Needed: the spindle that joins a quadcopter's rotor to its arm. Heights are from the lower face of the lower bush, in mm.

- Two plain bushes, bore 2.03, at heights 0 to 3 and 7.2 to 10.2.
- A plastic gear hub with a 1.95 bore is pressed on above them, from height 10.3 to 16.2. The hub drives the propeller itself, so the spindle only guides them; the hub must not creep on it or pull off at 0.65 N of lift.
- The lift is caught below the lower bush by a washer 0.3 thick and a standard DIN 6799 clip of size 1.5.
- The rotor should have a few tenths of a millimetre of end play.
- It turns at up to 7,000 rpm for the life of the aircraft, with only the oil in the bushes, in air that carries dust.
- The shaft is pushed through both bushes with the gear already on it.
- We need 400,000 a year.

Strength hardly matters here: the drive goes from the gear straight to the propeller, and in flight the spindle carries 0.65 N of lift and small side forces. Wear in dusty bushes does, so I use stainless 420, hardened and ground, which also resists rust in a damp cupboard.

The rod is 18 mm long, from the top of the gear's bore to 1.8 mm below the lower bush. It is one diameter throughout, because the free end has to pass through both bushes. The clip's groove is 1.5 mm across and 0.45 mm wide, and 0.9 mm of rod remains below it as a shoulder for the clip. With the washer in place the rotor has about 0.3 mm of end play.

A smooth rod could creep in a plastic hub, so the gear's end gets a rolled knurl, drawn smooth here. Both ends have 0.2 mm chamfers to enter the bores without scraping them.

At this quantity blanks are cut from drawn wire and their end chamfers pressed in a cold header. Only the groove is turned.

The model, in OpenSCAD:

```openscad
// Rotor shaft. z = 0 is the rod's lower end, 1.8 mm below the lower bush.
// SHAFT_Z and CLIP_Z are heights in the aircraft, where the lower bush begins at 21.4.

$fn = 96;

SHAFT_D = 2;
SHAFT_Z = 19.6;
SHAFT_LENGTH = 18;
CLIP_Z = 20.5;
CLIP_GROOVE = 1.5;
CLIP_SLOT = 0.45;
SHAFT_EDGE = 0.2;

// Hardened and ground, and knurled where the main gear sits; the knurl is drawn smooth.
module rotor_shaft() {
    r = SHAFT_D / 2;
    low = CLIP_Z - SHAFT_Z;
    high = low + CLIP_SLOT;
    neck = [[r, low], [CLIP_GROOVE / 2, low], [CLIP_GROOVE / 2, high], [r, high]];
    rotate_extrude()
        polygon(concat(
            [[0, 0], [r - SHAFT_EDGE, 0], [r, SHAFT_EDGE]],
            neck,
            [[r, SHAFT_LENGTH - SHAFT_EDGE], [r - SHAFT_EDGE, SHAFT_LENGTH], [0, SHAFT_LENGTH]]
        ));
}

rotor_shaft();
```
